Right half of the body shell of a model helicopter. It keeps fingers and grass off the works and gives the machine its looks.

Datum: mast axis, x forward, y left, z up from the ground.

- Joins its mirror image on the plane y = 0, over strips bonded inside.
- Must cover: the front and sides of a gear of 35.4 mm radius about the mast, z = 103 to 109; a motor 28 mm across at x = 37.5, up to z = 145; a pack 35 mm wide, with its upper front edge at x = 160, z = 88.
- Swashplate and links work within 25 mm of the mast above z = 155, and the swashplate's guide pin reaches back to x = -27.4. They need an opening.
- The landing gear meets the frame at x = 62, z = 56.
- A rubber grommet with a 5 mm neck, for a 0.8 mm wall, sits at x = -21.5, y = -32.5, z = 149.5, square to y. Its lips are 7.5 mm across.
- A tinted screen is bonded on outside. Seen from the side, its edge runs near (72, 165), (24, 115), (101, 104) and (162, 92).
- Goes on from the front, by hand. 5,000 a year.

A large, thin, lightly loaded shell suits vacuum forming: the tool is one-sided and cheap. PETG forms easily and bends rather than cracks when a pupil pulls it off its mounts.

The gear sets the width. At 39.5 mm from the centre plane, with a 0.8 mm wall, about 3 mm stays free beside it. From there the section narrows to the nose at x = 189, past the pack.

Forming needs draft, so the upper and lower surfaces lean slightly toward the joint, and the two halves meet in a faint ridge.

The grommet needs a flat seat square to y, which the curved side doesn't offer. A dent gives it one, with a 5 mm hole. Its flat floor is 9 mm wide but only about 8 mm high, because the side curves in past it 3.6 mm above the hole's centre. The grommet's lips reach 3.75 mm, and the rubber takes up the few tenths of a millimetre by which the wall leaves the flat there.

Routing then cuts the edges. The top is open round the swashplate, and the lower edge climbs rearward from about x = 78, clear of the landing gear. The window is cut 3 mm inside the screen's edge, which leaves a lap for the glue.

The model, in CadQuery:

```python
"""Right canopy."""

import math
import cadquery as cq

CANOPY_ROWS = [
    (-88, 28, 96, 167, 3.0, 3.0), (-58, 33, 81, 171, 3.0, 3.0), (-28, 37.5, 64, 171, 3.0, 3.0), (2, 39.5, 51, 168, 2.9, 3.0),
    (32, 39.5, 42, 163, 2.6, 3.0), (62, 38, 39, 155.5, 2.3, 3.0), (92, 35.5, 40, 145, 2.1, 3.0), (122, 30.5, 44, 130.5, 2.1, 2.9),
    (148, 24.5, 51, 113.5, 2.1, 2.7), (166, 18.5, 59, 99.5, 2.1, 2.4), (178, 12.5, 66, 89.5, 2, 2.1), (185, 8, 71, 84, 2, 2), (189, 2.5, 75, 80, 2, 2)]
CANOPY_WALL = 0.8
SCREEN_LAP = 3
RIDGE_LEAN = 0.12  # the halves meet in a slight ridge, which is their draft
CANOPY_TRIM = [(-85, 137, 2), (-83, 123, 6), (-23, 100, 120), (31, 80, 200), (61, 69, 22), (73, 54, 10), (80, 30), (200, 30), (200, 175), (36, 175),
               (30, 160, 6), (-17, 159, 14), (-27, 168, 5), (-53, 154, 60)]  # seen from the side: x, z, corner radius
SCREEN_TRIM = [(72, 165), (24, 115, 14), (101, 104, 400), (162, 92, 300), (195, 85), (195, 165)]
GROMMET_X = -21.5
GROMMET_Y = 32.5
GROMMET_Z = 149.5
GROMMET_HOLE = 5


def outline(corners):
    """A closed side-view outline through corners (x, z) or (x, z, radius), drawn at y = 5."""
    points, spans = [cq.Vector(c[0], c[1]) for c in corners], []
    for k, (corner, here) in enumerate(zip(corners, points)):
        if len(corner) == 2:
            spans.append((here,))
            continue
        radius = corner[2]
        back, ahead = (points[k - 1] - here).normalized(), (points[(k + 1) % len(points)] - here).normalized()
        half = back.getAngle(ahead) / 2
        reach, rise = radius / math.tan(half), radius / math.sin(half) - radius
        spans.append((here + back * reach, here + (back + ahead).normalized() * rise, here + ahead * reach))
    start = spans[-1][-1]
    drawn = cq.Workplane("XZ", origin=(0, 5, 0)).moveTo(start.x, start.y)
    for span in spans:
        drawn = drawn.lineTo(span[0].x, span[0].y)
        if len(span) == 3:
            drawn = drawn.threePointArc((span[1].x, span[1].y), (span[2].x, span[2].y))
    return drawn.close()


def canopy_stations(steps=3):
    """The rows with others between them, on a smooth curve, so that the loft doesn't bulge."""
    rows = [CANOPY_ROWS[0], *CANOPY_ROWS, CANOPY_ROWS[-1]]
    rows[0], rows[-1] = ([2 * a - b for a, b in zip(rows[end], rows[end + way])] for end, way in ((1, 1), (-2, -1)))
    blend = lambda p, q, r, s, t: q + t / 2 * (r - p + t * (2 * p - 5 * q + 4 * r - s + t * (3 * (q - r) + s - p)))
    return [[blend(*values, k / steps) for values in zip(*rows[i:i + 4])] for i in range(len(rows) - 3) for k in range(steps)] + [CANOPY_ROWS[-1]]


def canopy_body(inset):
    """The right half of the canopy as a solid, inset from its outer face."""
    rows, sections = canopy_stations(2), []
    turns = [math.radians(a) for a in (0, 8, 20, 35, 50, 68, 90, 112, 130, 145, 160, 172, 180)]
    for k, (x, half, belly, ridge, above, below) in enumerate(rows):
        before, after = rows[max(k - 1, 0)], rows[min(k + 1, len(rows) - 1)]
        thinner = [inset * math.hypot(1, (after[i] - before[i]) / (after[0] - before[0])) for i in (1, 2, 3)]
        half, belly, ridge, points = half - thinner[0], belly + thinner[1], ridge - thinner[2], []
        for t in turns:
            full = above if t < math.pi / 2 else below
            reach = (abs(math.cos(t)) ** full + abs(math.sin(t)) ** full) ** (-1 / full)
            out, up = reach * math.sin(t), reach * math.cos(t)
            points.append(cq.Vector(x - inset * (k == len(rows) - 1), -half * out, (belly + ridge) / 2 + (ridge - belly) / 2 * up * (1 - RIDGE_LEAN * out * (1 - out / 2))))
        sections.append(cq.Wire.assembleEdges([cq.Edge.makeSpline(points, parameters=turns), cq.Edge.makeLine(points[-1], points[0])]))
    return cq.Workplane(obj=cq.Solid.makeLoft(sections))


def dented_canopy(inset):
    """The same with the flat-bottomed dent that the grommet sits in."""
    dent = cq.Solid.makeCone(4.5 + inset / 3, 13.5 + inset / 3, 7, cq.Vector(GROMMET_X, inset - GROMMET_Y, GROMMET_Z), cq.Vector(0, -1, 0))
    return canopy_body(inset).cut(cq.Workplane(obj=dent))


def make_right_canopy():
    grommet_hole = cq.Workplane("XZ", origin=(GROMMET_X, -GROMMET_Y - 1, GROMMET_Z)).circle(GROMMET_HOLE / 2).extrude(-4)
    return (
        dented_canopy(0)
        .cut(dented_canopy(CANOPY_WALL))
        .intersect(outline(CANOPY_TRIM).extrude(55))
        .cut(outline(SCREEN_TRIM).offset2D(-SCREEN_LAP).extrude(55))
        .cut(grommet_hole)
    )


result = make_right_canopy()
```
